Near each fingertip of a powered glove, the closed end of an air bellows has to push the cloth forward, and so curl the finger.

Use the bellows' axis as Y, forward positive, with the origin in its last smooth band.
- **Bellows:** blow-moulded TPU; band 11.8 mm in diameter; closed end at Y = 4.8 with a 2 mm edge radius; 16 mm folds behind Y = -3.
- **Cloth:** 10 mm below the axis, ending at Y = 16 in an arc of at least 10 mm radius. It can be stitched.
- **Loads:** 12.7 N forward at 1 bar, up to 9 N rearward under suction, alternating with every stroke.
- **Surroundings:** outermost on the hand, so it gets knocked and catches on sleeves.
- **Quantity:** 150,000 a year.

The bellows' end is closed, so the cap needs only a blind cup and a firm foot. It is moulded in ABS, and solvent cement in the cup holds the bellows when suction pulls it back.

The cup is 12 mm in bore and 7.5 mm deep, with a 1.7 mm floor that takes the push. A radius inside follows the bellows' end. Outside, a 3.2 mm radius rounds the front of the cup, where a sleeve would catch.

A forward push 10 mm above the cloth tips the cap over its front. The sole therefore runs 10 mm ahead of the datum, and eight stitches hold it down behind, under the folds: 12.7 N x 10 mm / 16 mm = 7.9 N, about 1 N each. Two more stitches near the front work under suction.

Two 1.8 mm legs carry the cup. They blend into the sole with radii of 1.5 and 1.7 mm, since the load reverses with every stroke.

The model, in CadQuery:

```python
"""Tip cap. The bellows' closed end pushes on its floor."""

import math
import cadquery as cq

BAND_R = 5.9
DOME_END = 4.8
DOME_R = 2
CUP_PLAY = 0.1
COLLAR_R, COLLAR_W, COLLAR_EDGE, SEAT = 7.5, 5.4, 0.4, 10  # SEAT: from the bellows' axis down to the cloth
STITCH_D = 1.2
SOLE = 1.5
SOLE_WIDTH = 13
SOLE_R = 3
LEG_X = 4
LEG_T = 1.8
CAP_END = 6.5
HEEL = 9
CAP_TOE = 10
HEEL_ROWS, HEEL_STITCHES, TOE_STITCH = (4.9, 7.3), (-4.6, -1.55, 1.55, 4.6), (3.2, 2.5)
HEEL_LEG = (COLLAR_W / 2 - COLLAR_EDGE, 1.7)
CAP_LEG = (5.2, 1.5)
DRAFT = 1
RIB_DRAFT = 0.7


def stitch_holes(toe):
    """Of an end fitting whose toe reaches to y = toe: two rows across the heel, and a tack at the toe."""
    side = math.copysign(1, toe)
    return [(x, -side * y) for y in HEEL_ROWS for x in HEEL_STITCHES] + [(k * TOE_STITCH[0], toe - side * TOE_STITCH[1]) for k in (-1, 1)]


def foot(toe, seat, toe_leg):
    """Two legs and the sole of an end fitting. Every stroke bends them to and fro, so the legs run out into the sole without a notch."""
    side = math.copysign(1, toe)
    sole = cq.Sketch().rect(SOLE_WIDTH, SOLE).vertices().fillet(0.4)
    body = cq.Workplane("XY")
    for reach, heading in ((abs(toe), side), (HEEL, -side)):
        body = body.union(
            cq.Workplane("XZ", origin=(0, 0, SOLE / 2 - seat))
            .placeSketch(sole)
            .extrude(-heading * reach, taper=RIB_DRAFT)
        )
    outline = (
        cq.Workplane("XY")
        .center(0, (toe - side * HEEL) / 2)
        .rect(SOLE_WIDTH + 0.4, abs(toe) + HEEL - 0.2)
        .extrude(-2 * seat)
        .edges("|Z")
        .fillet(SOLE_R)
    )
    body = body.intersect(outline)

    leg_height = seat - 6
    for (reach, radius), heading in ((toe_leg, side), (HEEL_LEG, -side)):
        legs = (
            cq.Workplane("XZ")
            .pushPoints([(k * LEG_X, -5.5 - leg_height / 2) for k in (-1, 1)])
            .rect(LEG_T, leg_height)
            .extrude(-heading * reach, taper=DRAFT)
        )
        end, top = heading * reach, SOLE - seat
        leg_ends = cq.selectors.BoxSelector(
            (-LEG_X - 1, end - 0.1, top - 0.2), (LEG_X + 1, end + 0.1, top + 0.1)
        )
        body = body.union(legs).edges(leg_ends).fillet(radius)

    holes = (
        cq.Workplane("XY", origin=(0, 0, -seat))
        .pushPoints(stitch_holes(toe))
        .circle(STITCH_D / 2)
        .extrude(SOLE, both=True)
    )
    return body.cut(holes)


def cup(side, depth):
    """Half the profile of an end fitting: the drafted cup from its floor to its mouth, which faces side, and the outer edge round that mouth."""
    mouth, bore = COLLAR_W / 2, BAND_R + CUP_PLAY
    return [(r, side * y) for r, y in ((bore - 0.05, -depth), (bore + 0.05, mouth - 0.3), (bore + 0.3, mouth), (COLLAR_R - COLLAR_EDGE, mouth), (COLLAR_R - 0.06, mouth - COLLAR_EDGE), (COLLAR_R, 0))]


cap = (
    cq.Workplane("XY")
    .polyline([(0, DOME_END), *cup(-1, DOME_END), (COLLAR_R - 0.15, CAP_END), (0, CAP_END)])
    .close()
    .revolve(360, (0, 0, 0), (0, 1, 0))
    .edges(">>Y[-2]")
    .fillet(DOME_R - 0.3)
    .edges(">>Y")
    .fillet(3.2)
)

result = cap.union(foot(CAP_TOE, SEAT, CAP_LEG))
```
